Background: a toothed belt drives the brush roller of a floor robot. This pulley sits on the motor's shaft.

Requirements, with distances from the motor's front face:
- Shaft 2.3 mm in diameter with a 0.5 mm flat, free from 2.2 to 11 mm.
- GT2 belt, 2 mm pitch, 5 mm wide, running from 4.5 to 9.5 mm.
- The driven pulley has 42 teeth and a flange on the motor's side of the belt, and stands 42.8 mm away. The motor turns at 4,200 rpm and the roller must turn at 1,000.
- Mounting plate up to 2 mm. Screw heads, 5 mm across, stand 8 mm to either side of the axis, up to 4 mm. A cover begins at 12 mm.
- Torque 0.02 N m in steady running, 0.06 N m when the roller jams.
- Dry and dusty; no access after assembly.
- 40,000 a year.

42 × 1,000 / 4,200 gives 10 teeth, a pitch radius of 3.18 mm and an outside diameter of 5.9 mm. In a jam the belt pulls with 0.06 / 0.00318 = 19 N. It wraps 152° of the pulley, about four teeth, so each takes under 5 N. Acetal carries that and runs dry against the belt.

The toothed length is 6 mm for the 5 mm belt. Only the outer end has a flange, 9 mm across and 1.2 mm thick. With the other end open, the teeth draw straight out of a simple mould. Towards the motor, the driven pulley's flange keeps the belt from drifting off.

The bore repeats the shaft's D section 0.05 mm smaller, with a lead-in at the motor's end. The flat carries the torque and the press fit holds the pulley in place, so no screw is needed. Between bore and tooth gaps about 1 mm of wall remains, and 0.8 mm at the mouth of the lead-in. The teeth are the thinnest places of the part, 0.6 mm at their narrowest; over the belt's 5 mm, 5 N shears them with under 2 MPa, which acetal carries.

The part in build123d (millimetres):

```python
"""Motor pulley. The motor's front face lies at z = 77.5, and its shaft points to +z."""

import math
from build123d import *

DRAFT = 1.0
SHAFT_FLAT = 0.5
BELT_PITCH = 2
BELT_TEETH = (42, 10)
BELT_X = 82
BELT_W = 5


def sin(degrees):
    return math.sin(math.radians(degrees))


def cos(degrees):
    return math.cos(math.radians(degrees))


def polar(radius, degrees, centre=(0, 0)):
    return centre[0] + radius * cos(degrees), centre[1] + radius * sin(degrees)


def outline(*corners, r=0):
    """A polygon; a third number at a corner is its own radius."""
    with BuildSketch() as sketch:
        Polygon(*[c[:2] for c in corners], align=None)
        for c in corners:
            if radius := c[2] if len(c) > 2 else r:
                fillet(sketch.vertices().sort_by_distance((*c[:2], 0))[0], radius)
    return sketch.face()


def oblong(x0, x1, y0, y1, r=0):
    return outline((x0, y0), (x1, y0), (x1, y1), (x0, y1), r=r)


def disc(d, at=(0, 0)):
    with BuildSketch() as sketch:
        with Locations(at):
            Circle(d / 2)
    return sketch.face()


def hull(*circles):
    """The outline of a belt round circles (x, y, r) that are listed anticlockwise."""
    pairs = list(zip(circles, circles[1:] + circles[:1]))
    normals = [math.degrees(math.atan2(b[1] - a[1], b[0] - a[0]) - math.acos((a[2] - b[2]) / math.dist(a[:2], b[:2]))) for a, b in pairs]
    with BuildSketch() as sketch:
        with BuildLine():
            for (a, b), normal, before in zip(pairs, normals, normals[-1:] + normals[:-1]):
                CenterArc(a[:2], a[2], before, (normal - before) % 360)
                Line(polar(a[2], normal, a), polar(b[2], normal, b))
        make_face()
    return sketch.face()


def slot(a, b, width):
    return hull((*a, width / 2), (*b, width / 2))


def drawn(face, z0, z1, draft=DRAFT):
    """The sketch at z0, drawn to z1 and leaning in by the draft."""
    body = Solid.extrude(face.moved(Pos(0, 0, z0)), (0, 0, z1 - z0))
    if draft:
        body = body.draft([f for f in body.faces() if abs(f.normal_at().Z) < 0.01], Plane((0, 0, z0), z_dir=(0, 0, z1 - z0)), draft)
    return body


def blended(*sections):
    """A ruled loft through (sketch, z)."""
    return Solid.make_loft([face.outer_wire().moved(Pos(0, 0, z)) for face, z in sections], ruled=True)


def pocket(face, z0, z1, draft=DRAFT):
    add(drawn(face, z0, z1, draft), mode=Mode.SUBTRACT)


def cut(*bodies):
    add(list(bodies), mode=Mode.SUBTRACT)


def bosses(places, d, z0, z1, draft=DRAFT):
    add([drawn(disc(d, tuple(at[:2])), z0, z1, draft) for at in places])


def d_shaft(d, by=0.0):
    """The section of a motor's shaft with its flat, or of a bore that is so much smaller."""
    return (disc(d - by) & oblong(-d, d, -d, (d - by) / 2 - SHAFT_FLAT)).face()


def d_seat(d, z0, z1):
    """A bore that is pressed on a motor's D shaft, with a lead-in at z0."""
    pocket(d_shaft(d, 0.05), z0, z1, 0)
    cut(blended((d_shaft(d, -0.45), z0), (d_shaft(d, 0.05), z0 + math.copysign(0.3, z1 - z0))))


ORIGIN = [(0, 0)]


def pulley_r(teeth):
    return teeth * BELT_PITCH / (2 * math.pi) - 0.254  # GT2: the tips lie 0.254 inside the pitch line


def toothed_pulley(teeth, z0, z1):
    bosses(ORIGIN, 2 * pulley_r(teeth), z0, z1, 0)
    cut(*[drawn(slot((pulley_r(teeth) - 0.2, 0), (pulley_r(teeth) + 1, 0), 1.1), z0, z1, 0).moved(Rot(0, 0, k * 360 / teeth)) for k in range(teeth)])


with BuildPart() as part:
    toothed_pulley(BELT_TEETH[1], BELT_X - 0.6, BELT_X + BELT_W + 0.4)
    bosses(ORIGIN, 9, BELT_X + BELT_W + 0.4, BELT_X + BELT_W + 1.6, 0)
    d_seat(2.3, BELT_X - 0.6, BELT_X + BELT_W + 1.6)

result = part.part
```
